The face of a plug-in busbar outlet guides the tap-off unit, keeps a sliding shutter down, and holds the outlet's body in a 0.8 mm steel sheet against a sponge seal that pushes outward with roughly 30 N. Heights count from the sheet's face, positions from the outlet's centre. The body's walls, 49 mm along by 62 mm across and centred 3.8 mm low, end at 9.5 mm; the shutter's plate ends at 4.8 mm, with taller parts beyond 14 mm along; a closed cover leaves room up to 11.5 mm. Four jaws need openings of 18 x 6.6 mm at 14.5 mm pitch across, and a 3.4 mm square guide pin enters 20.5 mm along and 7.25 mm up. The body's floor has four openings, 3.6 x 8.7 mm, at 26.4 mm along and 21.75 mm up and down; the sheet's window behind them is 54 mm long. 180,000 a year, fitted by hand from the front.

Fitting from the front without tools points to snap legs, so this is a moulding in flame-retardant polycarbonate, which stands the bending.

The plate is 1.5 mm thick and rests on the body's walls, with its top at 11 mm, 0.5 mm under the cover. It has the four jaw slots and a 3.6 mm square hole for the guide pin.

Four legs, 9 mm wide at the root and tapering, pass through the body's floor and hook 0.9 mm behind the sheet. They are 10.3 mm long from plate to hook and 1.5 mm thick at the root. Snapping in strains them by 3 x 1.5 x 0.9 / (2 x 10.3²), about 1.9%, which polycarbonate takes once. The plate thus clamps the body to the sheet without a screw.

Ribs 1.3 mm wide reach down to 5.0 mm. They hold the shutter down, 0.2 mm clear of it, and those between the slots keep the phases apart.

The model, in build123d:

```python
"""Top plate.  Its four legs pass through the base and snap behind the front sheet."""

from build123d import *

SHEET = 0.8
WINDOW = (54, 56.6, 2)
WALL, THIN, RIB, ROOT_R, PLAY = 2, 1.5, 1.3, 0.5, 0.2  # of mouldings
PITCH = 14.5
COVER_L = 68
SEAL_SET = 1.2
FLOOR = SEAL_SET + WALL
PLATE_Z = 9.5
SLOT_L = 18
SLOT_W = 6.6
STROKE = PITCH / 2
TRAVEL = STROKE + 0.3
SHUTTER_H = 4 * PITCH - SLOT_W
SHUTTER_TOP = FLOOR + PLAY / 2 + THIN
ROOM_H = SHUTTER_H + TRAVEL
PIN_X = 20.5
PIN_Y = PITCH / 2
PIN_W = 3.4
LEG_X, LEG_W, LEG_TAPER, BARB = WINDOW[0] / 2 - 0.3, 9, 3, 0.9
BAR_YS = [(i - 1.5) * PITCH for i in range(4)]


def roots(builder, z):
    """Inside corners where walls and ribs meet a moulding's plate."""
    return builder.edges().filter_by_position(Axis.Z, z - 0.01, z + 0.01).filter_by(Edge.is_interior)


edge, tip = WINDOW[0] / 2, -SHEET - 3
with BuildPart() as plate:
    with BuildSketch(Plane.XZ):
        Polygon((LEG_X, PLATE_Z), (LEG_X - THIN, PLATE_Z), (LEG_X - 1.1, tip), (LEG_X, tip), (edge + BARB, -SHEET - 0.5),
                (edge + BARB, -SHEET), (edge - 0.1, -SHEET), align=None)
    extrude(amount=ROOM_H / 2, both=True)
    mirror(about=Plane.YZ)
    with BuildSketch(Plane.XY.offset(PLATE_Z)), GridLocations(0, 3 * PITCH, 1, 2):
        Rectangle(COVER_L, LEG_W)
    add(extrude(amount=tip - PLATE_Z, taper=LEG_TAPER, mode=Mode.PRIVATE) & plate.part, mode=Mode.REPLACE)
    with BuildSketch(Plane.XY.offset(PLATE_Z)):
        with Locations((0, -TRAVEL / 2)):
            RectangleRounded(2 * LEG_X, ROOM_H + 2 * THIN, 0.8)
        with Locations(*[(0, y) for y in BAR_YS]):
            RectangleRounded(SLOT_L, SLOT_W, 0.5, mode=Mode.SUBTRACT)
        with Locations((PIN_X, PIN_Y)):
            Rectangle(PIN_W + PLAY, PIN_W + PLAY, mode=Mode.SUBTRACT)
    extrude(amount=THIN)
    # Ribs that part the phases and hold the shutter down
    with BuildSketch(Plane.XY.offset(PLATE_Z)), GridLocations(SLOT_L + 2 * THIN, 0, 2, 1):
        Rectangle(RIB, SHUTTER_H - 2 * PLAY)
    extrude(amount=SHUTTER_TOP + PLAY - PLATE_Z, taper=1)
    with BuildSketch(Plane.XY.offset(PLATE_Z)), GridLocations(0, PITCH, 1, 3):
        Rectangle(SLOT_L + 2 * THIN, RIB)
    extrude(amount=SHUTTER_TOP + PLAY - PLATE_Z, taper=1)
    fillet(roots(plate, PLATE_Z).filter_by_position(Axis.X, -PIN_X, PIN_X), ROOT_R)

result = plate.part
```
